- A packer turns this part by hand to set the drag on a tape roll.
- Datum: outer face of a spring seat washer 25 across, which presses on the roll's hub; heights run outward, mm.
- It turns an M6 x 20 bolt with a head 10 across flats and 4 high, which screws into a fixed spindle. The spindle's end is a hexagon 9.8 across corners, 10.5 high.
- It compresses a spring round the spindle: 18 outside, 14.4 inside, 22 free. The spring must not be pressed below 12.
- Screwed right home, it should lock the hub instead of crushing the spring.
- Loads: 84 N from the spring; about 0.8 N m by hand when locking.
- Rolls with a 76 bore slide on over it.
- The hub surrounds it: a well 26 across up to 5.5, then a recess 31 across up to 9.5, which flares to 61 across at 16.5.
- Dry or dusty hands; 100,000 a year.

The bolt and the finger grip must turn as one, so the knob is ABS moulded round the bolt. A collar 15 mm across holds 2.5 mm of its hexagon, and a 2.5 mm floor lies between the bolt's head and the spring.

The skirt covers the outer end of the spring, with a 20 mm room for the 18 mm coil. At 25 mm across, the knob clears the hub's 31 mm recess by 3 mm all round and passes well inside a roll's core. Eighteen shallow flutes give the fingers a hold.

A sleeve 12 mm long runs down inside the spring, 13.4 mm across and bored 10.6 mm to pass over the spindle's hexagon. When the spring has been pressed to 12 mm, the sleeve lands on the washer. Further turning clamps the hub through solid plastic, and the spring stays at 12 mm, which is its limit with nothing to spare. A sleeve moulded 0.1 mm short would let it down to 11.9 mm, so the sleeve must be made 12.5 mm long; the hub then locks half a turn sooner.

The sleeve stands 5.5 mm beyond the skirt, so the skirt cannot touch the washer first.

The part in CadQuery (millimetres):

```python
"""Knob. A fluted cup. Screwed right home, its sleeve lands on the spring seat and locks the hub.

z = 0 is the skirt's edge, and z runs outward. The washer's outer face lies at z = -10.5 with the spring at SPRING_L, and at z = -5.5 when locked.
"""

import math

import cadquery as cq

INSIDE_R = 0.6  # in the corners of mouldings
DRAFT = 0.6
BRAKE_D = 6
BRAKE_PITCH = 1
BRAKE_TURNS = 5
SPRING_L = 17
KNOB_D, KNOB_L, KNOB_WALL, KNOB_FLOOR_Z, KNOB_EDGE, FLUTES, FLUTE_D, FLUTE_DEPTH = 25, 13.5, 2.5, 6.5, 1, 18, 3, 0.5
LOCK_D, LOCK_BORE, LOCK_L = 13.4, 10.6, SPRING_L - BRAKE_TURNS * BRAKE_PITCH  # the knob's sleeve inside the spring
BOLT_AF = 10
COLLAR_D, COLLAR_H = 15, 2.5  # the knob is moulded round the bolt's head and first threads

floor_top, inside, outside = KNOB_FLOOR_Z + KNOB_WALL, KNOB_D / 2 - KNOB_WALL, KNOB_D / 2

# fluted body, slightly narrower at the top
rim = (
    cq.Workplane("XY")
    .circle(outside)
    .extrude(KNOB_L)
    .cut(
        cq.Workplane("XY")
        .polarArray((KNOB_D + FLUTE_D) / 2 - FLUTE_DEPTH, 0, 360, FLUTES)
        .circle(FLUTE_D / 2)
        .extrude(KNOB_L)
    )
    .edges("|Z")
    .fillet(1)
    .faces("<Z")
    .wires()
    .val()
)
top_rim = rim.scale(0.98).moved(cq.Location((0, 0, KNOB_L)))
knob = cq.Workplane(obj=cq.Solid.makeLoft([rim, top_rim], True))

# rooms below and above the floor
lower_room = (
    cq.Workplane("XZ")
    .polyline([(0, 0), (inside, 0), (inside - 0.2, KNOB_FLOOR_Z), (0, KNOB_FLOOR_Z)])
    .close()
    .revolve(360, (0, 0, 0), (0, 1, 0))
    .edges(">Z")
    .fillet(INSIDE_R)
)
upper_room = (
    cq.Workplane("XZ")
    .polyline([
        (0, floor_top + COLLAR_H), (COLLAR_D / 2, floor_top + COLLAR_H), (COLLAR_D / 2 + 0.1, floor_top),
        (inside - 0.4, floor_top), (inside - 0.2, KNOB_L - 0.5), (inside + 0.3, KNOB_L), (0, KNOB_L),
    ])
    .close()
    .revolve(360, (0, 0, 0), (0, 1, 0))
    .edges("<Z")
    .fillet(INSIDE_R)
)
edge = (
    cq.Workplane("XZ")
    .polyline([(outside, KNOB_L - 2 * KNOB_EDGE), (outside, KNOB_L), (outside - KNOB_EDGE, KNOB_L)])
    .close()
    .revolve(360, (0, 0, 0), (0, 1, 0))
)
knob = knob.cut(lower_room).cut(upper_room).cut(edge)

# sleeve, its wall thicker towards the floor
sleeve_plane = cq.Workplane("XY", origin=(0, 0, KNOB_FLOOR_Z - LOCK_L))
sleeve_bore = sleeve_plane.circle(LOCK_BORE / 2).extrude(LOCK_L, combine=False, taper=DRAFT)
sleeve = sleeve_plane.circle(LOCK_D / 2).extrude(LOCK_L, combine=False, taper=-DRAFT).cut(sleeve_bore)
knob = knob.union(sleeve)

# seat of the bolt's head, and its thread
bolt_head = (
    cq.Workplane("XY", origin=(0, 0, floor_top))
    .polygon(6, BOLT_AF / math.cos(math.pi / 6))
    .extrude(COLLAR_H)
)
bolt = cq.Workplane("XY").circle(BRAKE_D / 2).extrude(KNOB_L)
knob = knob.cut(bolt_head).cut(bolt)

result = knob
```
